The GPS mast on our aircraft folds at a pinned joint, and one part must lock it upright by hand. Take the foot's shoulder as zero, up the mast. The shoulder is 10 mm across. Above it the foot is a 7 mm fork that ends at 7.5 mm, with the fold pin at 4.5 mm, flush inside that diameter. The folding half is also 7 mm across and carries an M7 x 1 thread from 9.3 to 25 mm. When released, the part must clear the fork but stay on the mast. Allow a 10 N knock at the disc, 74.5 mm above the pin. It is used outdoors with cold fingers. One per aircraft, 500 a year.

A sleeve that slides over the joint locks it in every direction. The thread is already on the mast, so the sleeve screws down until it jams on the shoulder.

It is 17 mm long. The lower 10 mm is a plain skirt, bored 7.1 mm, which covers the pin and reaches 2.5 mm past the fork. The upper 7 mm is threaded, giving seven turns of hold. Ten turns up, the collar clears the fork's corners through the whole fold, and 5 mm of thread still hold it.

I turn it from 6061-T6 and anodise it. The outside is 10 mm at the foot, matching the shoulder, and 9.5 mm above. A straight knurl of 0.6 mm pitch, 0.3 mm deep, runs along the 9.5 mm length and gives cold fingers their grip. Grooves round the collar would keep the fingers from sliding along it, but not from slipping as they turn it. The knurl is rolled before the bore is cut, while the bar is still solid under the wheels. It leaves only 0.9 mm of wall over the skirt, the weakest place. A 10 N knock makes 745 N mm at the pin; on a ring of 8.9 by 7.1 mm that is 745 / 41 = 18 MPa. It needs only finger force, so I accept the thin wall.

The part in FreeCAD (millimetres):

```python
"""Mast collar."""

import FreeCAD as App
import Part
from FreeCAD import Vector

MAST_D = 7
COLLAR_D = 10
COLLAR_L = 17
COLLAR_SKIRT = 10


def lathe(points):
    """A section of radius and height, to be revolved about z."""
    corners = [Vector(r, 0, z) for r, z in points]
    return Part.Face(Part.makePolygon(corners + corners[:1]))


COLLAR = [(COLLAR_D / 2, 0), (COLLAR_D / 2, 4), (COLLAR_D / 2 - 0.25, 5), (COLLAR_D / 2 - 0.25, COLLAR_L - 0.5), (COLLAR_D / 2 - 0.75, COLLAR_L)]
COLLAR_BORE = MAST_D + 0.1
KNURL_TEETH, KNURL_DEEP, KNURL_FROM = 50, 0.3, 5.5  # straight, 0.6 mm pitch, for the fingers; rolled before the bore is cut


def make_mast_collar():
    section = lathe([(COLLAR_BORE / 2, 0), *COLLAR, (MAST_D / 2, COLLAR_L), (MAST_D / 2, COLLAR_SKIRT), (COLLAR_BORE / 2, COLLAR_SKIRT)])
    collar = section.revolve(Vector(0, 0, 0), Vector(0, 0, 1), 360)

    root = COLLAR_D / 2 - 0.25 - KNURL_DEEP
    rim = root + KNURL_DEEP + 0.05
    profile = Part.makePolygon([
        Vector(root, 0, KNURL_FROM),
        Vector(rim, -0.29, KNURL_FROM),
        Vector(rim, 0.29, KNURL_FROM),
        Vector(root, 0, KNURL_FROM),
    ])
    groove = Part.Face(profile).extrude(Vector(0, 0, COLLAR_L - KNURL_FROM))
    grooves = [groove.rotated(Vector(0, 0, 0), Vector(0, 0, 1), (i + 0.5) * 360 / KNURL_TEETH) for i in range(KNURL_TEETH)]
    return collar.cut(grooves)


result = make_mast_collar()
Part.show(result)
```
